This part cools the amplifier chip of a car radio and closes the left side of its case. Datum: middle of the case's front; x right, y rearward, z up, in mm.

- Chip: 30 x 12, flat against x = -73, centred at y 89.5, z -9. It gives off about 10 W; keep the part within 60 K of the air.
- Chip's spring clip: seat at x = -66.5, two M3 screws at y 82.5 and 96.5, z 10.
- End plates: inner faces at y 0.8 and 148.6, M3 x 6 screws at x -81, z -13 and 19.
- Covers: 9 wide ears, undersides at z ±21.4, M3 screws at x -81, y 137.
- Locking lever: seat at x = -86, M3 screw at y 35, z 3. It needs free room over z -3 to 9, from the front to y 40, inward to x = -78.
- Room: x -89 to -72.5, where the main board's edge lies (z -21.4 to -19.8), and above the board to -62 between y 65 and 105; z ±24.4.
- 200,000 a year.

Ten watts within 60 K needs area more than thickness. An extrusion would give the fins but not the end walls, bosses and pockets, so at 200,000 a year I die-cast it in aluminium A380.

The web is 4 mm thick and flat where the chip lies. Thirteen fins, 12 mm deep at 9.5 mm pitch, face outward. They are 2 mm thick at the tip and 2.8 at the root, from 2 degrees of draft. With the channel floors they give about 0.02 m²; at 10 W/m²K, 10 W means 50 K, still to be measured. The channels are open below. A 3 mm roof ties the fins on top, open over its outer 2 mm so that air can leave.

End walls of 5 mm give the M3 x 6 screws nearly their full length of thread. A solid rib at y 137 carries both cover screws. The fins are cut away round the lever, and a boss rises to its seat. The casting is fed through a third boss inside, and all threads are drilled and tapped afterwards.

The model, in FreeCAD:

```python
"""Heat sink."""

import math

import FreeCAD as App
import Part
from FreeCAD import Vector

WIDTH, HEIGHT, DEPTH = 178, 50, 150
T = 0.8
COVER_T = 0.6
TOP, RIGHT, REAR = HEIGHT / 2 - COVER_T, WIDTH / 2 - COVER_T, DEPTH - COVER_T
SINK_X, SINK_WEB, SINK_LIP, SINK_END = -73, 4, 2, 5
FIN_Y, FIN_PITCH, FIN_GAP, FINS = 13.5, 9.5, 7.5, 13
SINK_GATE = (FIN_Y + 6 * FIN_PITCH, 6)  # the boss that the casting is fed through
EAR = (-81, 137)
EAR_DROP = 3
EAR_POCKET = (13.8, 11)
CORNER_X, CORNER_Z = (-81, 83), (-13, 19)  # screws in front and rear plate
LOCK = (35, 3)
LOCK_SEAT = 1.2
LOCK_W = 12
LOCK_T = 0.4
LOCK_X = RIGHT - T - LOCK_SEAT
AMP_Y = FIN_Y + 8 * FIN_PITCH
AMP_SCREWS = [(AMP_Y + dy, 10) for dy in (-7, 7)]
AMP_BOSS = 6.5

UP = App.Rotation()
DOWN = App.Rotation(Vector(1, 0, 0), 180)
YZ = App.Rotation(Vector(0, 1, 0), Vector(0, 0, 1), Vector(1, 0, 0))


def span(middle, size):
    return middle - size / 2, middle + size / 2


SINK_HOLES = (
    [((CORNER_X[0], y, z), (0, way, 0), SINK_END + 1.5) for y, way in ((T, 1), (REAR - T, -1)) for z in CORNER_Z]
    + [((SINK_X + AMP_BOSS, *p), (-1, 0, 0), 6.5) for p in AMP_SCREWS]
    + [((*EAR, s * (TOP - EAR_DROP)), (0, 0, -s), 7) for s in (1, -1)]
    + [((LOCK_T - LOCK_X, *LOCK), (1, 0, 0), 7)]
)


def rounded_rect(w, h, r, z):
    x, y = w / 2 - r, h / 2 - r
    arcs = [
        Part.makeCircle(r, Vector(cx, cy, z), Vector(0, 0, 1), a, a + 90)
        for cx, cy, a in ((x, y, 0), (-x, y, 90), (-x, -y, 180), (x, -y, 270))
    ]
    edges = []
    for arc, following in zip(arcs, arcs[1:] + arcs[:1]):
        edges += [arc, Part.makeLine(arc.Vertexes[-1].Point, following.Vertexes[0].Point)]
    return Part.Wire(edges)


def oblong(plane, at, w, h, depth, draft, r=0.5):
    """Extrudes a rounded rectangle from the point at; draft narrows it on the way."""
    inset = depth * math.tan(math.radians(draft))
    start = rounded_rect(w, h, r, 0)
    end = rounded_rect(w - 2 * inset, h - 2 * inset, r - inset, depth)
    solid = Part.makeLoft([start, end], True, True)
    solid.Placement = App.Placement(Vector(*at), plane)
    return solid


def boss(at, way, d, length, draft):
    tip = d / 2 - length * math.tan(math.radians(draft))
    return Part.makeCone(d / 2, tip, length, Vector(*at), Vector(*way))


def rod(at, way, d, length):
    return Part.makeCylinder(d / 2, length, Vector(*at), Vector(*way))


drilled = True

left, last_fin = -WIDTH / 2, FIN_Y + (FINS - 1) * FIN_PITCH
fin_depth = SINK_X - SINK_WEB - left
channels = [(T + SINK_END, FIN_Y - 1), *[span(FIN_Y + (k + 0.5) * FIN_PITCH, FIN_GAP) for k in range(FINS - 1)]]

part = Part.makeBox(SINK_X - left, REAR - 2 * T, 2 * TOP, Vector(left, T, -TOP))
for ends, roof in [(c, 3) for c in channels] + [((last_fin + 1, EAR[1] - 3), 5.5), ((EAR[1] + 3, REAR - T - SINK_END), 5.5)]:
    part = part.cut(oblong(YZ, (left, sum(ends) / 2, -roof - 5), ends[1] - ends[0], 2 * TOP + 10, fin_depth, 2, 1.2))
for ends in channels:
    part = part.cut(oblong(YZ, (left, sum(ends) / 2, TOP), ends[1] - ends[0], 12, SINK_LIP, 2))

for plane, z in ((UP, -TOP), (DOWN, TOP)):
    part = part.cut(oblong(plane, (*EAR, z), *EAR_POCKET, EAR_DROP, 3, 1))

# room for the lock lever
part = part.cut(oblong(YZ, (left, LOCK[0] / 2, LOCK[1]), LOCK[0] + 11.4, LOCK_W + 1.4, fin_depth, 2, 1))

lock_boss = boss((SINK_X - SINK_WEB, *LOCK), (-1, 0, 0), 7.4, SINK_X - SINK_WEB - (LOCK_T - LOCK_X), 2)
amp_bosses = [boss((SINK_X, *p), (1, 0, 0), 7.4, AMP_BOSS, 2) for p in [SINK_GATE, *AMP_SCREWS]]
part = part.multiFuse([lock_boss, *amp_bosses])

if drilled:
    for at, way, depth in SINK_HOLES:  # M3
        part = part.cut(rod(at, way, 3, depth)).cut(rod(at, way, 2.5, depth + 1.8))

result = part.removeSplitter()
Part.show(result)
```
